Each large joint of our welding arm is closed by a plastic cap, and this piece holds the cap down. The joint's end is 118 mm outside and 110 inside, with four M2 threads on a 114 circle at 45°, 135° and so on. The cap's rim is 1.5 thick and covers that end. Its raised middle is 96.7 across and stands 3 above the rim.

An O-ring round the cap's lip seals in the joint's bore. The rim must lie flat on the joint all the way round, not just at the screws. The M2 pan heads are 4 across and 1.6 high, and shouldn't catch on sleeves or hoses. Spatter lands here. Caps come off for service, so expect the screws to be undone many times. 900 a year.

Four small screws straight onto a plastic rim would dent it and let it bow between them. A metal ring spreads their force, and it stands up to spatter and repeated tightening.

I turn it from 6061 and paint it. It is 118 outside, to match the joint, and 97 inside, which just passes the cap's middle. At 3 mm thick it ends flush with that middle.

The heads are the awkward part. On the 114 circle there are only 2 mm between a screw's centre and the rim, so a round pocket for a 4 mm head would break through the edge. I open it outwards instead, as a 5 mm wide notch 1.5 deep, which takes nearly all of the head. The holes are 2.4 mm.

A 1 mm chamfer on the outer edge keeps sleeves and hoses from catching.

The part in FreeCAD (millimetres):

```python
"""Large cap ring."""

import FreeCAD as App
import Part
from FreeCAD import Vector

CLEAR = {2: 2.4}
FINE_LEAD = 0.3
RING_THICK = 3
RING_NOTCH = 1.5
CAP_SCREWS = 4

barrel, bore = 118, 110
cap_screw, cap_window = 2, 97
cap_circle = (barrel + bore) / 2

ORIGIN, Z = Vector(0, 0, 0), Vector(0, 0, 1)


def top_edge(shape, d):
    """Circular edge of diameter d on the ring's top face."""
    return [e for e in shape.Edges
            if abs(e.CenterOfMass.z - RING_THICK) < 1e-4
            and isinstance(e.Curve, Part.Circle)
            and abs(e.Curve.Radius - d / 2) < 1e-4]


def notch():
    """Notch on +x, round at the screw and open to the outside."""
    r = cap_screw + 0.5
    x, end, z = cap_circle / 2, cap_circle / 2 + 6, RING_THICK - RING_NOTCH
    a, b = Vector(x, r, z), Vector(x, -r, z)
    c, d = Vector(end, -r, z), Vector(end, r, z)
    wire = Part.Wire([
        Part.Arc(a, Vector(x - r, 0, z), b).toShape(),
        Part.LineSegment(b, c).toShape(),
        Part.LineSegment(c, d).toShape(),
        Part.LineSegment(d, a).toShape(),
    ])
    return Part.Face(wire).extrude(Vector(0, 0, RING_NOTCH + 1))


ring = Part.makeCylinder(barrel / 2, RING_THICK)
ring = ring.cut(Part.makeCylinder(cap_window / 2, RING_THICK + 2, Vector(0, 0, -1)))
ring = ring.makeChamfer(1, top_edge(ring, barrel))
ring = ring.makeChamfer(FINE_LEAD, top_edge(ring, cap_window))
ring.rotate(ORIGIN, Z, 45)  # the seam lies in a notch

# the screws' heads lie in open notches
hole = Part.makeCylinder(CLEAR[cap_screw] / 2, RING_THICK + 2, Vector(cap_circle / 2, 0, -1))
for k in range(CAP_SCREWS):
    angle = 45 + 360 * k / CAP_SCREWS
    ring = ring.cut(notch().rotated(ORIGIN, Z, angle))
    ring = ring.cut(hole.rotated(ORIGIN, Z, angle))

result = ring.removeSplitter()
Part.show(result)
```
